- Lower of two plates, 50 mm apart, that hold a 48 kg spraying drone together. Datum: craft centre, x forward, y left, mm.
- Arms: axes run through (594, ±594) at 52° to the nose and (−594, ±594) at 146°. Clamps sit 532 and 620 in from those points at the front, 686 and 795 at the rear. Each has M5 bolts ±27 across the arm and 4 mm pegs ±7 along it.
- Legs: M5 at x 245, 203, −188, −230; y ±191.
- Side beams: M4 along y ±106.5, at x −200, −130, −40 and 88.
- Cross members: M4 at x −266.5, y ±70 and ±168, and at x −98.5, y ±60. Webs between the plates: M4 at x 103 and 215, y ±164, and at x −179, y ±122 and ±173.
- Tank seat above and spreader below: 4.2 mm tapping screws at x 20 and 104, y ±50; the spreader alone also at x −88, y ±50.
- Nose shell: M4 clinch nuts at (294, ±55). Radio antennas: M10 at (−162, ±158).
- A 107 × 182 battery sleeve passes at (−164.5, 0); granules pass a 46 mm port at (62, 0).
- Four pumps hang at x 176, y ±28 and ±84. Each must drop out with two 11 mm elbows at x 160, ±18 from its middle, whose side arms reach 16 and point, from the right side to the left, at −155, 180, −38, 180, 180, 38, 180 and 155° from the nose. Its foot is held by M4 clinch nuts at x 188, ±19 from its middle.
- Cables need tying down, and some pass through bushes in 20 mm holes at (256, ±70) and (128, 146).
- Peak lift 215 N per arm; chemical mist; 5,000 a year.

The plate is one face of a deep box, so it works mostly in its own plane and 2 mm of 6061-T6 is enough. I estimate 39 MPa in hover, at 118 N per arm, and so 39 × 215 / 118 = 71 MPa at peak lift, against a yield strength of about 275 MPa; both are to be tested. Laser cutting suits a 580 × 500 mm outline with so many holes and needs no large die. The edges are then chamfered and the plate anodised.

The outline reaches out to about y ±250 only where the rear arms' outer clamps sit, and is cut back behind them. Peg holes are 4.2 mm, because pegs place the clamps; bolt holes are 5.5 mm. The battery opening is 108.6 × 183.6 mm, which clears the sleeve by just under 1 mm all round.

Each pump elbow gets a keyhole: a 12 mm hole for its body and a 6 mm slot, reaching 18 mm, for its arm. The pump then comes away with its tube still fitted. Pairs of 6 × 3 mm slots leave 7 mm bridges for cable ties, so no clips are needed.

The part in CadQuery (millimetres):

```python
"""Lower deck."""

import cadquery as cq

ROTOR_XY = 594
ARM_ANGLE = {"Front": 52, "Rear": 146}  # from the nose
CLAMP_AT = {"Front": (532, 620), "Rear": (686, 795)}  # from the rotor's axis
ROTORS = [("Front", -1), ("Front", 1), ("Rear", 1), ("Rear", -1)]  # end, side
DECK_T = 2
TAIL_X, DECK_Y = -274, 208
DECK_EDGE = [(TAIL_X, DECK_Y), (-174, DECK_Y), (-120, 126), (-72, 126), (-64, 192), (-20, 254), (24, 226), (104, 178), (170, 172), (188, DECK_Y), (280, DECK_Y), (306, 162)]
BEAM_Y = 114
BEAM_HOLE = 7.5
MIDDLE_X = -106
BEAM_SCREWS, REAR_SCREWS, MIDDLE_SCREWS = (-200, -130, -40, 88), (-168, -70, 70, 168), (-60, 60)
FRONT_WEB, REAR_WEB, WEB_END = (159, 171.5, 126), (-171.5, 147.5, 65), 7  # the middle of its back, and its length
CLAMP_BOLT = 27
CLAMP_PEG = 7
CLAMP_PEG_HOLE = 4.2
DECK_WINDOWS = [[(-252, 126), (-184, 126), (-184, 172), (-252, 172)], [(-46, 128), (22, 128), (-30, 166), (-46, 166)]]
REAR_LEG_X = -256
LEG_SCREWS = (26, 68)
BATTERY_X = (-215, -114)
BATTERY_Y = 88
BAY_PLAY = 0.4
BAY_MARGIN = 3.4
ANTENNA_X, ANTENNA_Y = -162, 158
THROAT_X = 62
GATE_PORT = 46
SEAT_SCREWS = [(THROAT_X + u, v) for u in (-42, 42) for v in (-50, 50)]
SPREADER_SCREWS = SEAT_SCREWS + [(-88, -50), (-88, 50)]
PUMP_X = 176
PUMP_Y = (-84, -28, 28, 84)
TUBE_R = 18
TUBE_Z = 16
PUMP_FOOT_SCREWS = [(-19, -12), (19, -12)]
ELBOW_ARM = 16
ELBOW_TURN = (-155, 180, -38, 180, 180, 38, 180, 155)  # from the right side to the left
NOSE_REAR = [(294, 55), (294, -55)]
GROMMETS, GROMMET_D = [(256, 70), (256, -70), (128, 146)], 20
ARM_TIES = [(228, -44, 0), (228, 44, 0), (228, 25, 0), (228, -25, 0)]
SENSOR_TIES = [(-6, -66, 90), (126, -86, 20)]
MAIN_TIE, SUPPLY_TIE, RADAR_TIE, SPREADER_TIE = (250, 0, 0), (290, 13, 0), (290, -13, 0), (162, 122, 140)


def both(half):
    """A half outline and its mirror image across the x axis."""
    return list(half) + [(x, -y) for x, y in reversed(half)]


def frame(u0, u1, v0, v1):
    return [(u0, v0), (u1, v0), (u1, v1), (u0, v1)]


def prism(points):
    return cq.Workplane("XY").polyline(points).close().extrude(DECK_T)


def turned(x, y, angle):
    return cq.Location((x, y, 0), (0, 0, 1), angle)


def spot(place, x=0, y=0):
    return (place * cq.Location((x, y, 0))).toTuple()[0][:2]


def arm_place(end, side):
    return turned(ROTOR_XY if end == "Front" else -ROTOR_XY, side * ROTOR_XY, side * ARM_ANGLE[end])


CLAMP_BOLTS = [spot(arm_place(end, side), -at, v * CLAMP_BOLT) for end, side in ROTORS for at in CLAMP_AT[end] for v in (-1, 1)]
SHARED_X, SKID_Y = spot(arm_place("Front", 1), -CLAMP_AT["Front"][0], CLAMP_BOLT)  # this clamp bolt holds a leg too
FRONT_LEG_X = SHARED_X + LEG_SCREWS[0]
SPACER_BOLTS = [(x, side * SKID_Y) for side in (-1, 1) for x in (FRONT_LEG_X - LEG_SCREWS[1], *(REAR_LEG_X + u for u in LEG_SCREWS))]
FRAME_SCREWS = [(x, side * (BEAM_Y - BEAM_HOLE)) for side in (-1, 1) for x in BEAM_SCREWS] + [(TAIL_X + BEAM_HOLE, y) for y in REAR_SCREWS] + [(MIDDLE_X + BEAM_HOLE, y) for y in MIDDLE_SCREWS]
WEBS = [(length, turned(x, side * y, turns[side > 0])) for (x, y, length), turns in ((FRONT_WEB, (0, 180)), (REAR_WEB, (90, 90))) for side in (-1, 1)]
WEB_SCREWS = [spot(place, end * (length / 2 - WEB_END), BEAM_HOLE) for length, place in WEBS for end in (-1, 1)]
CLAMP_PEGS = [spot(arm_place(end, side), u * CLAMP_PEG - at) for end, side in ROTORS for at in CLAMP_AT[end] for u in (-1, 1)]
PUMP_NUTS = [(PUMP_X - w, y - u) for y in PUMP_Y for u, w in PUMP_FOOT_SCREWS]
TUBE_Y = [y + u * TUBE_R for y in PUMP_Y for u in (-1, 1)]
ELBOWS = [turned(PUMP_X - TUBE_Z, y, angle) for y, angle in zip(TUBE_Y, ELBOW_TURN)]
BAY = frame(
    BATTERY_X[0] - BAY_PLAY - BAY_MARGIN,
    BATTERY_X[1] + BAY_PLAY + BAY_MARGIN,
    -BATTERY_Y - BAY_PLAY - BAY_MARGIN,
    BATTERY_Y + BAY_PLAY + BAY_MARGIN,
)

plate = prism(both(DECK_EDGE))
plate = plate.edges("|Z and (not <X)").fillet(10)
plate = plate.edges("|Z and <X").fillet(3)

plate = plate.cut(prism(BAY).edges("|Z").fillet(6 + BAY_MARGIN))
for window in DECK_WINDOWS:
    for side in (-1, 1):
        plate = plate.cut(prism([(x, side * y) for x, y in window]).edges("|Z").fillet(5))

holes = [
    (5.5, CLAMP_BOLTS + SPACER_BOLTS),
    (4.5, FRAME_SCREWS + WEB_SCREWS),
    (CLAMP_PEG_HOLE, CLAMP_PEGS),
    (10.5, both([(ANTENNA_X, ANTENNA_Y)])),
    (GATE_PORT, [(THROAT_X, 0)]),
    (4.5, SPREADER_SCREWS),
    (5.4, PUMP_NUTS + NOSE_REAR),
    (GROMMET_D, GROMMETS),
]
for d, places in holes:
    plate = plate.cut(cq.Workplane("XY").pushPoints(places).circle(d / 2).extrude(DECK_T))

bridges = ARM_TIES + SENSOR_TIES + [MAIN_TIE, SUPPLY_TIE, RADAR_TIE, SPREADER_TIE]
tie_slots = (
    cq.Workplane("XY")
    .pushPoints([turned(*tie) * cq.Location((0, side * 5, 0)) for tie in bridges for side in (-1, 1)])
    .rect(6, 3)
    .extrude(DECK_T)
    .edges("|Z")
    .fillet(1)
)
plate = plate.cut(tie_slots)

# keyholes, through which a pump comes away with its tube and elbows
plate = plate.cut(cq.Workplane("XY").pushPoints(ELBOWS).circle(6).extrude(DECK_T))
plate = plate.cut(
    cq.Workplane("XY")
    .pushPoints([elbow * cq.Location((ELBOW_ARM / 2, 0, 0)) for elbow in ELBOWS])
    .slot2D(ELBOW_ARM - 2 + 6, 6)
    .extrude(DECK_T)
)

result = plate
```
